One a year is needed of this side panel, which closes an electronics box on a mobile robot. It has no controls or plugs and carries no load beyond a passing hand. Places are from the box side's lower front corner: x along the side, y up.

- The side is 174 mm long. Upright corner angles, 1.5 mm thick, lie outside the panel. The neighbouring walls fill 1.5 to 2.3 mm from each end.
- The lid's underside is at y 322.2.
- Rivets of 3.2 mm join it to the corner angles at x 11 and 163, y 30, 170 and 280, and to the floor's rim at x 34 and 140, y 11.
- An M3 screw holds the lid's rim at x 87, y 313.5. It goes in from outside, is undone often, and must find a thread here.
- Dry, dusty air. Low mass matters.

With nothing to carry, the panel can be thin. I take 0.8 mm 5052 sheet, laser-cut flat, which weighs about 116 g. The angles along its edges stiffen it, so it needs no bends.

It is 168.4 mm wide, from x 2.8 to 171.2, which leaves 0.5 mm to each neighbouring wall. It is 322.2 mm high and ends under the lid.

Eight rivet holes are 3.3 mm, so that rivets pass even if the angles are a little off.

The lid's screw is the one awkward point. An M3 thread has a pitch of 0.5 mm, so this sheet would hold less than two turns and soon strip. The hole at x 87 is therefore 6 mm, for a threaded steel bush that is pressed in from inside.

With the lid off, the panel's top 17.7 mm stands bare above the corner angles, where hands reach into the box, and edges left sharp from the laser can cut. Its outer edges are therefore broken by 0.2 mm on both faces, which leaves 0.4 mm of the sheet's thickness flat between them.

The model, in FreeCAD:

```python
"""Left wall."""

import FreeCAD as App
import Part
from FreeCAD import Vector

PROFILE = 45
FRAME_Z = 220
FRAME_TOP = FRAME_Z + PROFILE / 2
BOX_REAR, SHOULDER_Y, BOX_TOP = 221, 47, 567
BOX_H = BOX_TOP - FRAME_TOP
ANGLE_T = 1.5
PANEL_T = 0.8
PANEL_GAP = 0.5
RIVET_HOLE = 3.3
RIVET_AT = 11
RIVET_ROWS = (30, 170, 280)
FLOOR_RIVET_AT = 34
RIVET_BUSH_HOLE = 6
EDGE_BREAK = 0.2


def make_left_wall():
    """With the lid off, hands meet its upper edge and corners, so its outer edges are broken on both faces."""
    length = BOX_REAR - SHOULDER_Y
    x0 = ANGLE_T + PANEL_T + PANEL_GAP
    panel = Part.makeBox(length - 2 * x0, BOX_H - ANGLE_T - PANEL_T, PANEL_T, Vector(x0, 0, 0))
    outer_edges = [e for e in panel.Edges if e.BoundBox.ZLength < PANEL_T / 2]
    panel = panel.makeChamfer(EDGE_BREAK, outer_edges)

    corner_rivets = [(x, y) for x in (RIVET_AT, length - RIVET_AT) for y in RIVET_ROWS]
    floor_rivets = [(x, RIVET_AT) for x in (FLOOR_RIVET_AT, length - FLOOR_RIVET_AT)]
    holes = [Part.makeCylinder(RIVET_HOLE / 2, PANEL_T + 2, Vector(x, y, -1))
             for x, y in corner_rivets + floor_rivets]
    lid_screw = Vector(length / 2, BOX_H - RIVET_AT, -1)
    holes.append(Part.makeCylinder(RIVET_BUSH_HOLE / 2, PANEL_T + 2, lid_screw))
    return panel.cut(holes)


result = make_left_wall()
Part.show(result)
```
